A hollow sheet-steel case is clamped by two M5 screws at opposite corners, up to 7 kN each. Each needs a support between floor and lid, which are 9.5 mm apart. One design must fit both corners, turned by 180°; 6,000 a year.

From the screw's axis, "out" being toward the nearest end or side wall:
- Side flange: 3.05 mm out, joining the lid with a 1 mm inside bend.
- End: free to 8.3 mm out.
- Mica sheets: edges 5.3 mm inward lengthwise and 5.55 mm inward across.
- Rivet tails, 3.6 mm across, at mid-height. In one corner the tail comes through the side flange, 5.3 mm out lengthwise, and stops 0.65 mm short of the screw's axis. In the other it comes from the end, 1.25 mm inward across, and stops 6.9 mm from the axis.

The part also helps to earth the lid.

Only 3.05 mm separates the screw's axis from the side flange, so a full ring round an M5 screw cannot fit. I use a block of 13 × 8 × 9.5 mm and let its 6 mm bore break 0.25 mm through the side face. The metal that carries the load lies on the inward side.

The bar's edges are rounded to 1 mm, which clears the lid's bend. The remaining end face has 54 mm² of contact, or 130 MPa on average at 7 kN.

Two 3.9 mm holes take the rivet tails: one across the full width, the other 3 mm deep in the end. With both in every piece, one design suits both corners. They reduce the least section to 42 mm², where the mean stress is 167 MPa. S355 yields at 355 MPa, but the screw stands about 2 mm off the section's centre. By the beam formula that lever brings the outward edge past 500 MPa, so it yields there. Whether the block still keeps its height, and the screw its preload, is to be tested; if not, the bar must be 42CrMo4, quenched and tempered, which yields at 900 MPa.

The block is sawn from flat bar of its own section, drilled in a jig, tumbled and zinc plated, which keeps the earth contact.

The part in OpenSCAD (millimetres):

```openscad
// Spacer. A block in the case's corner; the screw's bore opens toward the side wall, which leaves no room for more.
// The origin is the block's centre, not the screw's axis; +X points out to the end, -Y out to the side wall.

$fn = 96;

LENGTH = 195;
HEIGHT = 11.5;
SHEET = 1;
BEND_R = 1;
FOLD = BEND_R + SHEET;
SHELL_GAP = 0.2;
FIX_ALONG = 172;
FIX_ACROSS = 57.5;
LOCK_X = 91.3;
EAR_Y = 27.5;
EAR_X = LENGTH / 2 - SHEET - SHELL_GAP;
SPACER_L = 13;
SPACER_W = 8;
SPACER_H = HEIGHT - 2 * SHEET;
SPACER_PLAY = 0.3;
SPACER_X = EAR_X - FOLD - SPACER_PLAY - SPACER_L / 2;
SPACER_BORE = 6;
TAIL_HOLE = 3.9;
TAIL_DEPTH = 3;
BORE_AT = [FIX_ALONG / 2 - SPACER_X, EAR_Y - FIX_ACROSS / 2];
eps = 0.01;

module spacer() {
    difference() {
        rotate([90, 0, 90])
            linear_extrude(SPACER_L, center = true)
                offset(r = BEND_R)
                    offset(delta = -BEND_R)
                        square([SPACER_W, SPACER_H], center = true);

        translate(BORE_AT)
            cylinder(d = SPACER_BORE, h = SPACER_H + 2 * eps, center = true);

        // for the tail of the wall's rivet
        translate([LOCK_X - SPACER_X, 0, 0])
            rotate([90, 0, 0])
                cylinder(d = TAIL_HOLE, h = SPACER_W + 2 * eps, center = true);

        // or of the end's rivet
        translate([SPACER_L / 2 - TAIL_DEPTH, 0, 0])
            rotate([0, 90, 0])
                cylinder(d = TAIL_HOLE, h = TAIL_DEPTH + eps);
    }
}

spacer();
```
